The backing line of a diffusion pump bolts on here, face to face.

- The mate is a standard ISO-F 100 flange: Ø165 outside, 12 mm thick, eight Ø9 holes for M8 on a 145 mm circle, straddling the centre lines, and a Ø102 centring recess. This part must match it.
- It sits on a steel riser of 110 mm outside and 100 mm bore, which ends 6 mm below the seal face.
- The seal is one O-ring, 105 mm inside with a 3 mm cord. No separate centring ring is used.
- The O-ring wants 20 to 28% squeeze, with the flanges metal to metal.
- Vacuum and traces of oil inside.
- The joint to the riser must be leak-tight, and the seal face true when finished.
- 200 a year.

The standard fixes the outline, so my choices are the seal and the joint to the riser. I use stainless steel 304, as a ring cut from plate and turned.

The riser enters a socket of Ø110.3 × 6 mm from below and is welded from the inside, which leaves no crevice open to the vacuum. Seal face, groove, recess and bolt holes are cut only after that, because the weld would pull them out of true.

The groove runs from Ø105 to Ø113 and is 2.3 mm deep. It squeezes the 3 mm cord by 23% when the metal faces meet, so bolt torque can't crush the ring.

The recess is Ø102 × 4.5 mm. It leaves a land of 1.5 mm to the groove, and 1.5 mm of metal above the riser's end. Both are thin, but they carry little load once the faces are bolted together.

CAD program (build123d, mm):

```python
"""Foreline flange."""

from math import cos, radians, sin
from build123d import *

PLAY = 0.3
OUTLET_D, OUTLET_T = 165, 12
OUTLET_BOLTS = (8, 9, 145)  # for M8
OUTLET_GROOVE = (105, 113, 2.3)
RECESS_D, RECESS_DEPTH = 102, 4.5  # of ISO-F 100
OUTLET_SOCKET = 6
RISER_D = 110
RISER_BORE = 100
UP = (Align.CENTER, Align.CENTER, Align.MIN)


def polar(r, angle):
    return r * cos(radians(angle)), r * sin(radians(angle))


def ring(bore, d, length):
    with BuildPart() as part:
        with BuildSketch():
            Circle(d / 2)
            Circle(bore / 2, mode=Mode.SUBTRACT)
        extrude(amount=length)
    return part.part


def bolt_places(count, circle):
    """The holes straddle the centre lines."""
    return [polar(circle / 2, (k + 0.5) * 360 / count) for k in range(count)]


def flange(d, t, bore, seat, socket, groove, bolts):
    count, hole, circle = bolts
    with BuildPart() as part:
        add(ring(bore, d, t))
        Cylinder(seat / 2, socket, align=UP, mode=Mode.SUBTRACT)
        add(Pos(0, 0, t - groove[2]) * ring(*groove), mode=Mode.SUBTRACT)
        with Locations(*bolt_places(count, circle)):
            Hole(hole / 2)
    return part.part


with BuildPart() as part:
    add(flange(OUTLET_D, OUTLET_T, RISER_BORE, RISER_D + PLAY, OUTLET_SOCKET, OUTLET_GROOVE, OUTLET_BOLTS))
    with Locations((0, 0, OUTLET_T)):
        Hole(RECESS_D / 2, RECESS_DEPTH)

result = part.part
```
